- Joins two steel tubes end to end in the frame of a paddock stand. It stays in one tube for good; the other slides on at assembly.
- Datum: end face of the fixed tube. The sliding tube stops 0.5 mm from it.
- Both tubes: 32 mm outside, reamed to 28 mm. The sliding tube's reamed bore ends 58 mm from the datum.
- An M8 screw clamps the sliding tube from side to side, horizontally, 28 mm from the datum, at 25 Nm.
- Load across the seam (estimates): 115 Nm of bending in the vertical plane and 70 Nm of roll.
- There should be no wobble that a user can feel.
- 3,000 a year, indoors, sometimes wet.

The seam's bending sets the section. Turned from S355 tube to 27.8 mm outside and 20 mm inside, the spigot has a modulus of 1,544 mm³, so 115 Nm gives 74 MPa. The 3.9 mm wall also backs up the sliding tube under the screw's clamp.

It is 110 mm long, 55 mm to each side of the datum. With 0.2 mm of play over 54.5 mm, the sliding tube can tilt about 0.2° before the screw is tightened.

The cross hole is horizontal, so vertical bending leaves it on the neutral axis. At 8.2 mm it is close on the screw: if the clamp slips, roll is limited to about 0.2/14, or 0.8°, either way from centre. The screw would then carry 70 Nm over 27.8 mm, or 2.5 kN a side. The hole is drilled after the spigot is welded in, from the tube's end face. Chamfers of 1 mm lead it into both bores.

The part in FreeCAD (millimetres):

```python
"""Spigot."""

import FreeCAD as App
import Part
from FreeCAD import Vector

JOINT_BORE = 28
SPIGOT_D, SPIGOT_BORE = JOINT_BORE - 0.2, 20  # thick enough to bear the joint screw's clamp
SPIGOT_REACH = 55  # into each tube
JOINT_AT, JOINT_HOLE = 28, 8.2  # a close hole limits the sliding tube's roll on the spigot
EDGE = 0.5  # half the chamfer on the outer edges of both ends

spigot = Part.makeCylinder(SPIGOT_D / 2, 2 * SPIGOT_REACH, Vector(0, 0, -SPIGOT_REACH))
end_edges = [e for e in spigot.Edges if isinstance(e.Curve, Part.Circle)]
spigot = spigot.makeChamfer(2 * EDGE, end_edges)
bore = Part.makeCylinder(SPIGOT_BORE / 2, 2 * SPIGOT_REACH + 2, Vector(0, 0, -SPIGOT_REACH - 1))
joint_hole = Part.makeCylinder(
    JOINT_HOLE / 2, 2 * SPIGOT_D, Vector(0, -SPIGOT_D, JOINT_AT), Vector(0, 1, 0)
)

result = spigot.cut(bore).cut(joint_hole)
Part.show(result)
```
